- Lets a robot's column turn 186° each way before it is stopped. The column's lug pushes this loose part along until it meets one of two fixed buffers.
- Datum: the column's axis, with z = 0 on the pedestal's ledge, which spans radius 160 to 176. Above the ledge the pedestal is a 160 mm radius journal, 20 mm high.
- Buffers: 100 mm across, centred at radius 292, z = 20.
- Lug: sweeps radius 206 to 239, from z = 2 up.
- Lug and buffers both touch the part 26 mm from its middle plane.
- A turning gear case fills radius 164 above z = 21, and its wider flange begins at z = 55.
- Crash load: 196 kN at the buffer. The part must survive it.
- 3,000 a year.

The part is a ring that turns on the pedestal, with one nose that reaches out past the lug to the buffers. The ring has 0.2 mm of play all round on its journal, 0.4 mm on the diameter, and at 203 mm radius it stays 3 mm inside the lug's sweep.

In a crash the lug pushes with 196 x 292 / 222 = 258 kN, and the nose bends between lug and buffer. It is 52 mm thick, as its neighbours set, and 50 mm high at its root, at radius 207. There the stress is (196,000 x 85 - 258,000 x 15) / (50 x 52² / 6) = 570 MPa. Iron would not bear that, so it is 42CrMo4, hardened to 32 HRC.

Toward its tip the nose grows to 100 mm high, as tall as the buffer. For 50° each side of the nose the ring is 40 mm thick, not 20, since the nose bends it there.

Sand casting gives this shape with little cutting. A small flat opposite the nose is left where the gate is removed.

The model, in build123d:

```python
"""Trailing stop. A ring round the pedestal. The column's lug takes its nose along, either way, until that meets a buffer with its whole face"""

import math
from typing import NamedTuple
from build123d import *

X, Y, Z = Vector(1, 0, 0), Vector(0, 1, 0), Vector(0, 0, 1)
DRAFT = 2
PITCH = {3: 0.5, 4: 0.7, 5: 0.8, 6: 1, 8: 1.25, 10: 1.5, 12: 1.75, 16: 2, 20: 2.5, 22: 1.5, 24: 3}
PEDESTAL_R = 160
PEDESTAL_CONE = (176, 272)
A1_BUFFER = (100, 80, 12, 18)
TRAIL_T = 20
TRAIL_W = 43
TRAIL_NECK = (52, 64)
TRAIL_ROOT = (168, 50)
A1_LUG = (206, 239, 32)
A1_STOP_R = 292
NOTCH = (6, 2, 3)


class Holes(NamedTuple):
    """A pattern of holes: mouths, the way in, diameter and depth. Kinds: drill, tap, tap through, ream, flat, sunk, notch."""

    at: list
    way: Vector
    d: float
    depth: float
    kind: str = "drill"
    fine: float = 0

    @property
    def pitch(self):
        return self.fine or PITCH.get(self.d, 0)


def frame(origin, z, x=None):
    z = Vector(z)
    return Plane(Vector(origin), x_dir=x or (Y if abs(z.X) > 0.999 else X - z * z.X), z_dir=z)


def side(y):
    """The plane at y whose sketch coordinates are x and z."""
    return Plane.XZ.offset(-y)


def polar(r, angle, about=(0, 0)):
    return about[0] + r * math.cos(math.radians(angle)), about[1] + r * math.sin(math.radians(angle))


def circle_of(plane, d, count, height=0, angles=None):
    angles = angles or [(k + 0.5) * 360 / count for k in range(count)]
    return [plane.from_local_coords((*polar(d / 2, a), height)) for a in angles]


def outline(points, plane=Plane.XY):
    """A face through (u, v) corners; (u, v, r) rounds that corner."""
    face = Face(Wire.make_polygon([p[:2] for p in points]))
    for u, v, r in (p for p in points if len(p) == 3):
        face = face.fillet_2d(r, [face.vertices().sort_by_distance((u, v, 0))[0]])
    return plane * face


def spin(profile, plane=Plane.XY, mode=Mode.ADD):
    """Revolves (radius, height) corners about the plane's normal."""
    section = outline(profile, Plane(plane.origin, x_dir=plane.x_dir, z_dir=-plane.y_dir))
    return revolve(section, Axis(plane.origin, plane.z_dir), mode=mode)


def slab(points, plane, start, end, mode=Mode.ADD, taper=0):
    return extrude(outline(points, plane.offset(start)), abs(end - start), dir=plane.z_dir * math.copysign(1, end - start), taper=taper, mode=mode)


def oblong(w, h, r=0, at=(0, 0)):
    return [(at[0] + i * w / 2, at[1] + j * h / 2, r)[: 3 if r else 2] for i, j in ((1, 1), (-1, 1), (-1, -1), (1, -1))]


def ridge(points, plane, half, mode=Mode.ADD):
    """A slab with draft each way from the parting plane."""
    for end in (half, -half):
        slab(points, plane, 0, end, mode, -DRAFT if mode == Mode.SUBTRACT else DRAFT)


def drilled_depth(holes):
    return holes.depth + {"tap": 3 * holes.pitch, "ream": 2}.get(holes.kind, 0)


def drill(*patterns):
    cutters = []
    for holes in patterns:
        r, depth = holes.d / 2, drilled_depth(holes)
        profile = [(0, 0), (r, 0), (r, depth), (0, depth)]
        if holes.kind == "tap":
            core = r - holes.pitch / 2
            profile = [(0, 0), (r, 0), (r, holes.depth), (core, holes.depth), (core, depth), (0, depth + 0.36 * core)]
        if holes.kind == "sunk":
            profile = [(0, 0), (2.05 * r, 0), (r, 1.05 * r), (r, depth), (0, depth)]
        if holes.kind == "notch":
            profile = [(0, 0), (NOTCH[0] / 2, 0), (r, NOTCH[0] / 2 - r), (r, depth), (0, depth)]
        cutter = Solid.revolve(outline(profile, Plane.XZ), 360, Axis.Z)
        cutters += [frame(p, holes.way).location * cutter for p in holes.at]
    add(cutters, mode=Mode.SUBTRACT)


def sector(r0, r1, a0, a1, plane=Plane.XY):
    arcs = [Edge.make_three_point_arc(*(polar(r, a) for a in (a0, (a0 + a1) / 2, a1))) for r in (r0, r1)]
    return plane * Face(Wire([*arcs, *(Edge.make_line(polar(r0, a), polar(r1, a)) for a in (a0, a1))]))


TRAIL_LAND, TRAIL_GATE_FLAT = PEDESTAL_CONE[0] + 2, 1.5 - PEDESTAL_R - TRAIL_W
TRAIL_TOOLING = Holes(circle_of(Plane.XY, 2 * TRAIL_LAND + 24, 0, TRAIL_T, (75, 150, 210, 285)), -Z, 6.6, TRAIL_T)


def trailing_casting(stock=0):
    """Parted at the buffers' height. The ring is twice as thick where the nose bends it."""
    outer, (thick, high), (inner, half), r = PEDESTAL_R + TRAIL_W, TRAIL_NECK, TRAIL_ROOT, A1_BUFFER[0] / 2
    bore, parting, tip = PEDESTAL_R + 0.2 - stock, Plane.XY.offset(TRAIL_T), A1_STOP_R + r
    with BuildPart() as part:
        nose = [(outer - 12, 2 - TRAIL_T), (outer + 4, 2 - TRAIL_T), (outer + 14, -high / 2), (A1_LUG[1] + 3, -high / 2), (A1_STOP_R - 25, -r, 20), (tip, -r, 40),
                (tip, r, 40), (A1_STOP_R - 25, r, 20), (A1_LUG[1] + 3, high / 2), (outer - 12, high / 2)]
        ridge(oblong(tip - outer + 11, thick, 6, ((tip + outer - 12) / 2, 0)), parting, r + 1)
        slab([(u, v + TRAIL_T, *round_off) for u, v, *round_off in nose], side(0), -thick, thick, Mode.INTERSECT)
        spin([(bore + stock / 4, -stock), (TRAIL_LAND - stock / 4, -stock), (TRAIL_LAND + 0.25, 1), (outer - 1, 1), (outer, TRAIL_T), (bore, TRAIL_T)])
        loft([sector(inner, outer, -half, half, parting), sector(inner + 1, outer - 1, 5 - half, half - 5, parting.offset(TRAIL_T))], ruled=True)
    return part.part


with BuildPart() as part:
    add(trailing_casting())
    split(bisect_by=Plane.YZ.offset(TRAIL_GATE_FLAT))
    drill(TRAIL_TOOLING)

result = part.part
```
